Three screens stand side by side in a curved hood in front of a simulator driver. This part closes the hood above them.

Datum: the hood's middle on the line of its two posts; x away from the driver.

- The rear wall, 2 mm aluminium sheet, follows an outer radius of 1230 mm with its apex at x = 140. It ends at (-401, ±1019) and turns inward to (-447, ±953).
- The screens are 730 mm wide. The middle one faces the driver at x = 30; the others start at y = ±372, turned 36°.
- The screens' brackets take 4.8 mm screws at (106, ±80), (-76, ±647) and (-170, ±777).
- Two steel masts end under it with M6 threads at (38, ±412). Each steadies it with about 50 N lengthwise.
- It should shade the screens by at least 40 mm. Hands reach its edges.
- 12 a year.

The hood rides high on a moving deck, so weight counts. A 3 mm plate in 5052 aluminium welds to the aluminium rear wall and is thick enough for screws to pull on. Laser cutting gives the 2 m wide curved outline without tooling.

The rear edge follows the wall's 1230 mm arc, so the weld runs along a flush corner. The front edge runs nearly parallel to each of the three screens and stands 44 to 55 mm ahead of their faces as a brow, with 40 mm radii where it changes direction.

Six 5.5 mm holes take the bracket screws. Two 6.6 mm holes over the masts tie the top to them, so that the thin rear wall need not hold it upright when the deck brakes.

All long edges are broken by 0.3 mm, since people take hold of them.

The part in build123d (millimetres):

```python
"""Hood top."""

import math
from build123d import *

POST = (40, 60, 2)
MAST_TIP_W = 16
MAST_Y = 412
HOOD_APEX = 140
HOOD_R = 1230
HOOD_ANGLE = 55
HOOD_RETURN = 80
HOOD_T = 2
HOOD_PLATE_T = 3
SCREEN_W = 730
SCREEN_DEPTH = 55
SCREEN_X = 30
SCREEN_TURN = 36
DOWN = (Align.CENTER, Align.CENTER, Align.MAX)
CLEAR = {3: 3.4, 4: 4.5, 5: 5.5, 6: 6.6, 8: 9, 10: 11, 12: 13.5}
SHEET_CLEAR = 5.5
EDGE_BREAK = 0.3  # on the cut edges of sheet that a hand meets


def sin(degrees):
    return math.sin(math.radians(degrees))


def cos(degrees):
    return math.cos(math.radians(degrees))


def mirrored(half):
    """A whole outline from the half of it that has y above zero."""
    return [*half, *((x, -y, *r) for x, y, *r in reversed(half) if y)]


def outline(corners):
    """A face through corners (x, y) or (x, y, radius)."""
    with BuildSketch(mode=Mode.PRIVATE) as shape:
        turn = sum(a[0] * b[1] - a[1] * b[0] for a, b in zip(corners, [*corners[1:], corners[0]]))
        Polygon(*(c[:2] for c in (corners if turn > 0 else corners[::-1])), align=None)
        for x, y, *radius in corners:
            if radius:
                fillet(shape.vertices().sort_by_distance((x, y, 0))[0], radius[0])
    return shape.sketch


def plate(corners, thickness, z=0):
    extrude(Pos(0, 0, z) * outline(corners), thickness, dir=(0, 0, 1))


def holes(places, d, depth=None):
    """Holes down from each place, or right through."""
    with Locations(*places):
        if depth:
            Cylinder(d / 2, depth, align=DOWN, mode=Mode.SUBTRACT)
        else:
            Cylinder(d / 2, 400, mode=Mode.SUBTRACT)


def break_edges(part, t, where=lambda face: True):
    """Breaks the outline and the windows of a piece of sheet, on both of its faces."""
    through = lambda edge: edge.geom_type == GeomType.LINE and abs(edge.length - t) < 0.01
    cut = [face for face in part.faces() if 2 * face.area < t * face.outer_wire().length and any(map(through, face.edges())) and where(face)]
    chamfer([edge for face in cut for edge in face.edges() if not through(edge) and not edge.is_closed], EDGE_BREAK)


MAST_X = POST[1] / 2
MAST_SCREWS = mirrored([(MAST_X + MAST_TIP_W / 2, MAST_Y)])
HOOD_CENTRE = HOOD_APEX - HOOD_R
SCREENS = [Pos(SCREEN_X, 0), *(Pos(SCREEN_X, side * (SCREEN_W / 2 + 7)) * Rot(0, 0, side * SCREEN_TURN) * Pos(0, side * SCREEN_W / 2) for side in (-1, 1))]
BRACKET_SCREWS = [(SCREEN_DEPTH + 21, y) for y in (-80, 80)]
HOOD_SCREWS = [tuple((screen * Pos(*at)).position)[:2] for screen in SCREENS for at in BRACKET_SCREWS]


def hood_point(radius, on=0):
    """At the left end of the hood's arc, and so far on along its tangent."""
    return HOOD_CENTRE + radius * cos(HOOD_ANGLE) - on * sin(HOOD_ANGLE), radius * sin(HOOD_ANGLE) + on * cos(HOOD_ANGLE)


HOOD_BACK = [(HOOD_CENTRE + HOOD_R / cos(HOOD_ANGLE), 0, HOOD_R - HOOD_T), hood_point(HOOD_R, 20), hood_point(HOOD_R - HOOD_RETURN, 20)]


def hood_plate():
    brow = SCREEN_X - 55
    plate(mirrored([(*HOOD_BACK[0][:2], HOOD_R), (*HOOD_BACK[1], 2 * HOOD_T), (*HOOD_BACK[2], 3), (brow, SCREEN_W / 2 - 2, 40)]), HOOD_PLATE_T)
    holes(HOOD_SCREWS, SHEET_CLEAR)


deburred = True

with BuildPart() as part:
    hood_plate()
    if deburred:
        break_edges(part, HOOD_PLATE_T)
    holes(MAST_SCREWS, CLEAR[6])

result = part.part
```
